A thin rubber wiper at the end of a linear guide's carriage needs a stiffener inside it, so that its lip keeps its shape and place.

Requirements, measured from the rail's foot and centre plane:
1. Rubber is moulded over it and must bond. The wiper is 1 mm thick, 19.4 mm wide, and reaches from 2.3 to 9.5 mm up.
2. The rail is 9 mm wide and 6.5 mm high. The stiffener must never touch it.
3. Two M1.6 screws, 5.5 mm out and 7.9 mm up, clamp it to a plastic cap. Their heads are 0.8 mm high and must not stand out of the wiper.
4. Two pips on the cap, 1.2 mm across, 8 mm out and 5 mm up, set its position.
5. Oil passes through a 1.2 mm hole on the centre line, 8.2 mm up.
6. Humid air. 100,000 a year.

The screw heads decide the thickness: 1 mm of wiper less 0.8 mm of head leaves 0.2 mm. In that thickness steel strip is stiff enough to hold the rubber, and at 100,000 a year it is pierced and blanked in a press.

DC01 blanks easily but rusts, and phosphate alone is too porous to stop that in humid air. So the blank is phosphated and then primed all over: the primer bonds the rubber, and it shields the back, the rim and the holes, which the rubber leaves bare.

The plate fills the wiper's outline and stops 0.45 mm from the rail, which leaves the lip free to bend. The pip holes are 1.26 mm, 0.06 mm over the pips, because they centre the lip on the rail. The screw holes are 1.8 mm, loose enough not to fight them.

The narrowest web, between a screw hole and the rail opening, is about 0.55 mm, more than twice the thickness, so the punch does not tear it. Corners are rounded to 0.2 mm.

The model, in CadQuery:

```python
"""Seal core."""

from math import sqrt
import cadquery as cq

RAIL_W = 9
RAIL_H = 6.5
RAIL_CHAMFER = 0.3
SCREW_Y, SCREW_Z = 5.5, 7.9
SCREW_HOLE = 1.8
CAP_W = 19.6
CAP_TOP = 9.6
CAP_BOTTOM = 2.2
CAP_CHAMFER, CAP_FOOT_CHAMFER = 0.7, 0.3
OIL_D, OIL_Z = 1.2, 8.2
SEAL_INSET = 0.1
PIN_Y, PILOT_Z = 8, 5
PILOT_D = 1.2
PILOT_PLAY = 0.06
CORE_T, CORE_GAP, CORE_CORNER = 0.2, 0.45, 0.2


def both_sides(y, z):
    return [(y, z), (-y, z)]


def rail_room(gap):
    """The rail's outline without its grooves, grown by gap."""
    return (
        cq.Workplane("YZ")
        .center(0, RAIL_H / 2)
        .rect(RAIL_W + 2 * gap, RAIL_H + 2 * gap)
        .extrude(CORE_T)
        .edges("|X")
        .chamfer(RAIL_CHAMFER + gap * (2 - sqrt(2)))
    )


def cap_outline(inset=0):
    return (
        cq.Workplane("YZ")
        .center(0, (CAP_TOP + CAP_BOTTOM) / 2)
        .rect(CAP_W - 2 * inset, CAP_TOP - CAP_BOTTOM - 2 * inset)
        .extrude(CORE_T)
        .edges("|X and >Z")
        .chamfer(CAP_CHAMFER)
        .edges("|X and <Z")
        .chamfer(CAP_FOOT_CHAMFER)
    )


holes = (
    cq.Workplane("YZ")
    .pushPoints(both_sides(SCREW_Y, SCREW_Z))
    .circle(SCREW_HOLE / 2)
    .pushPoints(both_sides(PIN_Y, PILOT_Z))
    .circle((PILOT_D + PILOT_PLAY) / 2)
    .pushPoints([(0, OIL_Z)])
    .circle(OIL_D / 2)
    .extrude(CORE_T)
)

core = (
    cap_outline(SEAL_INSET)
    .cut(rail_room(CORE_GAP))
    .edges("|X")
    .fillet(CORE_CORNER)
    .cut(holes)
)

result = core
```
